On the side of a robotic finger, a small circuit board reaches over the joint's axis. It needs protection there, and its cable must be held. Datum: joint axis at x 0, z 0; the board's outer face is y 0.

- Board: its end is rounded and reaches x 3.9, z ±4.2. It is 0.8 mm thick. The metal under it supports its edge, not its middle: the upper edge from x -4.5 forward, the lower from x -1.5. Behind that, it rests on a 3 mm boss under the screw.
- Fixing point: a 1.7 mm hole at x -6.9, z -2.2, over an M1.6 thread. The screw's head is 2.5 mm wide and 0.9 mm high.
- Cable, at half of these joints: three thin wires, 1.8 mm wide and 1.35 mm high together, soldered at x -11. They run forward along z 0.5 and cross the joint, which bends from -25 to 90 degrees. No pull or flexing may reach the solder.
- A shoulder of the finger lies at z 4.4.
- The rubber skin is 2.2 mm above the board.
- 1,000 a year.

Clamping the wires and taking knocks both happen within 2.2 mm of height, so one piece does both. PA6 is tough at thin sections and kind to wire insulation. At 1,000 a year, a small injection mould gives the fine groove every time.

At the screw, a saddle 3 mm long and 1.85 mm high presses the wires down in a groove 1.25 mm deep. That is 0.1 mm less than their height, so they are gripped ahead of the solder. The screw's foot is only 0.6 mm thick, to keep its head low. The saddle's wall stands 1.2 mm from the screw's axis, and the head needs 1.25 mm. So the wall has a round relief, 2.7 mm across about that axis and above the foot, which clears the head by 0.1 mm and leaves the wall 0.45 mm thick there.

Forward of the saddle, two rails stand 1.3 mm high. The upper one follows the board's edge and passes a knock to the metal under it. The lower one stops at x -2.6, to leave the wires room to swing, and that is 1.1 mm short of the metal. This is a weak spot: a knock on it is borne by the board alone, across the 3.9 mm from the screw's boss to x -1.5. Between the rails the cover is open, so that the wires can rise from the board. From x -3 it is a 0.6 mm floor that fans out toward the joint, where the wires swing. The upper edge lies at z 4.3, 0.1 mm from the finger's shoulder, which keeps the cover from turning far on its one screw.

The model, in FreeCAD:

```python
"""Board cover."""

import math
import FreeCAD as App
import Part
from FreeCAD import Vector

FLANGE_LOW = 4.4
BOARD_X = (-19.3, 3.9)
BOARD_Z = (-4.2, 4.2)
BOARD_SCREWS, BOARD_SCREW_Z, BOSS_D = (-17.3, -6.9), -2.2, 3  # the board has two screws; the second also holds the cover
CHAIN_Z = 0.5
CLAMP_L, CLAMP_H, CLAMP_FOOT, CLAMP_WALL, CLAMP_GROOVE = 3, 1.85, 0.6, 0.6, (1.8, 1.25)  # the groove is 0.1 lower than a jumper's three wires
HEAD_RELIEF = 2.7  # in the saddle's wall, round the screw's head of 2.5
COVER_FLOOR, COVER_RAIL, COVER_FLOOR_X = 0.6, 1.3, -3


def front(x):
    """Sketch plane (y, z) at x."""
    return App.Placement(Vector(x, 0, 0), App.Rotation(Vector(1, 1, 1), 120))


def side(y):
    """Sketch plane (x, z) at y."""
    return App.Placement(Vector(0, y, 0), App.Rotation(Vector(1, 0, 0), 90))


def outline(plane, points):
    """A polygon on a sketch plane; a third number rounds that corner."""
    corners = []
    for before, this, after in zip(points[-1:] + points[:-1], points, points[1:] + points[:1]):
        p = Vector(this[0], this[1], 0)
        if len(this) == 2:
            corners.append([p])
            continue
        r = this[2]
        u = Vector(before[0], before[1], 0) - p
        v = Vector(after[0], after[1], 0) - p
        u.normalize()
        v.normalize()
        half = u.getAngle(v) / 2
        middle = u + v
        middle.normalize()
        corners.append([p + u * (r / math.tan(half)), p + middle * (r / math.sin(half) - r), p + v * (r / math.tan(half))])
    edges = []
    for this, following in zip(corners, corners[1:] + corners[:1]):
        if len(this) == 3:
            edges.append(Part.Arc(*this).toShape())
        if (following[0] - this[-1]).Length > 1e-6:
            edges.append(Part.LineSegment(this[-1], following[0]).toShape())
    face = Part.Face(Part.Wire(edges))
    face.Placement = plane
    return face


def saddle(part, x):
    """A foot under the screw at x, and a bridge that presses the jumper down. The board's outer face is y = 0."""
    (wide, deep), start = CLAMP_GROOVE, front(x - CLAMP_L / 2)
    z0, z1 = CHAIN_Z - wide / 2, CHAIN_Z + wide / 2
    clamp = outline(start, [(0, BOARD_SCREW_Z - BOSS_D / 2), (CLAMP_FOOT, BOARD_SCREW_Z - BOSS_D / 2), (CLAMP_FOOT, z0 - CLAMP_WALL), (CLAMP_H, z0 - CLAMP_WALL, 0.5),
                            (CLAMP_H, z1 + CLAMP_WALL, 0.5), (0, z1 + CLAMP_WALL), (0, z1), (deep, z1, 0.6), (deep, z0, 0.6), (0, z0)]).extrude(Vector(CLAMP_L, 0, 0))
    part = part.fuse(clamp).removeSplitter()
    part = part.cut(Part.makeCylinder(1.7 / 2, CLAMP_FOOT, Vector(x, 0, BOARD_SCREW_Z), Vector(0, 1, 0)))
    return part.cut(Part.makeCylinder(HEAD_RELIEF / 2, CLAMP_H - CLAMP_FOOT, Vector(x, CLAMP_FOOT, BOARD_SCREW_Z), Vector(0, 1, 0)))


floor = COVER_FLOOR

(low, high), x, end = BOARD_Z, BOARD_SCREWS[1], BOARD_X[1]
back, top, wall = x - CLAMP_L / 2, FLANGE_LOW - 0.1, CHAIN_Z + CLAMP_GROOVE[0] / 2 + CLAMP_WALL

part = outline(side(COVER_RAIL), [(x + CLAMP_L / 2, low), (end, low, 3.9), (end, top, 2), (back, top), (back, wall), (x + CLAMP_L / 2, wall)]).extrude(Vector(0, -COVER_RAIL, 0))
fan = [(back, 2 * CHAIN_Z - wall), (-2.6, 2 * CHAIN_Z - wall, 2.5), (-2.6, low - 1), (end + 1, low - 1), (end + 1, high), (-2, wall, 6), (back, wall)]
part = part.cut(outline(side(COVER_RAIL), fan).extrude(Vector(0, floor - COVER_RAIL, 0)))
part = part.cut(Part.makeBox(COVER_FLOOR_X - back, COVER_RAIL, 2 * (wall - CHAIN_Z), Vector(back, 0, 2 * CHAIN_Z - wall)))
part = saddle(part, x)

result = part.removeSplitter()
Part.show(result)
```
